A sliding cover runs on round bars in split plastic bearings, each drawn together by two M8 cap screws with 13 mm heads. This part lies between the screw heads and the bearing's outer face, which is 54 × 30 mm with the screws 38 mm apart on its long centre line, and keeps the heads from sinking into the plastic over years of damp barn air between -10 and 40 °C. Nothing stands close around it. Each machine has six, so 480 are made a year.

Plastic creeps under a small screw head, and the screw then works loose. A 13 mm head over a 9 mm hole bears on only 69 mm². A rigid plate over the whole face would give each screw about 750 mm², a tenth of the pressure.

Steel sheet of 3.04 mm is not that stiff. Even pressure on the whole face would bend its middle with the force of one screw on an arm of about 6 mm, and S235 of this section yields there at under 2 kN. So the plate bows a little and presses hardest round the heads. If the force spreads at 45° through the sheet, each screw bears on a ring 19 mm across, of which the bearing's end leaves about 210 mm², which is a third of the bare head's pressure. The screws must therefore be tightened to only about 5 N·m, roughly 3 kN each, which puts some 14 MPa on the bearing's acetal. The 25 N·m usual for M8 in steel would put about 70 MPa on it and crush it. So light a pull doesn't keep a screw from turning: between 20 and -10 °C the bearing's 50 mm of acetal shrinks some 0.15 mm more than the steel, about as much as the screws squeeze it. They must therefore go in with thread lock. The plate is 56 × 30 mm with 3 mm corners, and its two 9 mm holes leave the screws free to find their threads.

It is a flat blank of S235, laser-cut along with other sheet parts, so 480 a year need no press tool. The blanks are tumbled to take off the sharp edges and zinc plated against the damp.

The part in CadQuery (millimetres):

```python
"""Bearing plate. Spreads the screws' force over a bearing's plastic."""

import cadquery as cq

T3 = 3.04
CLEAR = {3: 3.4, 4: 4.5, 5: 5.5, 6: 6.6, 8: 9, 10: 11, 12: 13.5, 16: 17.5}  # clearance holes, ISO 273 medium
SIDES = (1, -1)  # right, left
BLOCK_L = 54
BLOCK_W = 30
BLOCK_SCREWS = 19

plate = (
    cq.Workplane("XY")
    .box(BLOCK_L + 2, BLOCK_W, T3, centered=(True, True, False))
    .edges("|Z")
    .fillet(3)
    .cut(
        cq.Workplane("XY")
        .pushPoints([(s * BLOCK_SCREWS, 0) for s in SIDES])
        .circle(CLEAR[8] / 2)
        .extrude(T3)
    )
)

result = plate
```
